Two of these plates, 104 mm apart, hold the pin of a roller against which the end of a truck leaf spring bears, and so lead the wheel load into a girder. The 40 mm pin lies 157 mm below the girder's flat underside, is tight in one plate and is secured by a nut. Each plate takes 30 kN upward at rest and twice that over bumps, but only about 5 kN downward when the axle hangs; side forces go elsewhere. It works in road spray, and 960 are needed a year.

Nearly all the load pushes the pin up toward the girder, so the plate works in compression and can taper downward. I laser cut it from 20 mm S355 and weld its top edge to the flange.

The top is 260 mm long, which gives a long weld and steadies the plate along the vehicle. It narrows toward a rounded foot 55 mm below the pin. That leaves 35 mm of steel under the hole, which carries only the hanging axle.

At 60 kN the pin presses on 40 x 20 mm with 75 MPa, so the hole needs no bush.

Welding pulls the plates slightly out of line. The 40 mm holes are therefore bored together through both plates afterwards; otherwise the pin would bind.

The part in CadQuery (millimetres):

```python
"""Spring hanger. The origin is the middle of the pin hole; y runs along the vehicle and z up to the girder."""

import cadquery as cq

GIRDER_Z = 1075
TYRE_R = 613
AXLE_TUBE = 200
PAD_T = 25
LEAVES = 5
LEAF_T = 30
SPRING_Z = AXLE_TUBE / 2 + PAD_T
PACK_Z = SPRING_Z + LEAVES * LEAF_T
PIN_D = 40
SPRING_ROLLER_D = 60
SLIPPER_Z = PACK_Z + SPRING_ROLLER_D / 2
CHEEK_T = 20

top = GIRDER_Z - TYRE_R - SLIPPER_Z
hanger = (
    cq.Workplane("YZ")
    .polyline([(130, top), (45, -55), (-45, -55), (-130, top)])
    .close()
    .moveTo(0, 0)
    .circle(PIN_D / 2)
    .extrude(CHEEK_T / 2, both=True)
    .edges("|X")
    .edges("<Z")
    .fillet(50)
)

result = hanger
```
